At each end of an overhead robot track a rubber buffer catches the carriage. This part holds the buffer upright below the beam.

- It hangs from a horizontal steel foot, 116 mm wide and 12.7 mm thick. Take the foot's underside as datum.
- The buffer is 64 mm in diameter, with its centre 59 mm below the datum. One M10 screw holds it from behind.
- A 12.7 mm rib stands behind the part on its centre line and reaches 48 mm down.
- The buffer absorbs 50 J in about 25 mm, which makes a peak force of 4 kN at its centre.

Foot and rib are of weldable structural steel. Indoors, painted. 300 a year.

Taken as a cantilever without help from the rib, the plate sees 4,000 N × 59 mm = 236 N m at its root. At 116 mm wide and 12.7 mm thick, that is 76 MPa, well inside S355. The rib then mainly spares the weld at the top.

It is one flat laser-cut piece, as wide as the foot so that the weld runs its full width. It is 106 mm high, so it backs the whole buffer and goes 15 mm past its lower edge. The lower corners are rounded to 48 mm; nothing bears there.

The only hole is 11 mm, 59 mm down. The M10 head behind it is 16 mm across, so its top is 51 mm down and clears the rib's end by 3 mm.

The part in OpenSCAD (millimetres):

```openscad
// Stop plate.

$fn = 192;

THICK = 12.7;
STOP_W = 116;
STOP_H = 106;
STOP_R = 48;
BUFFER_DROP = 59;
CLEARANCE = 11; // M10
eps = 0.01;

module outline() {
    hull() {
        translate([-STOP_W / 2, -STOP_H + STOP_R])
            square([STOP_W, STOP_H - STOP_R]);
        for (side = [-1, 1])
            translate([side * (STOP_W / 2 - STOP_R), -STOP_H + STOP_R])
                circle(r = STOP_R);
    }
}

translate([-THICK, 0, 0])
    rotate([90, 0, 90])
        difference() {
            linear_extrude(height = THICK)
                outline();

            // buffer
            translate([0, -BUFFER_DROP, -eps])
                cylinder(d = CLEARANCE, h = THICK + 2 * eps);
        }
```
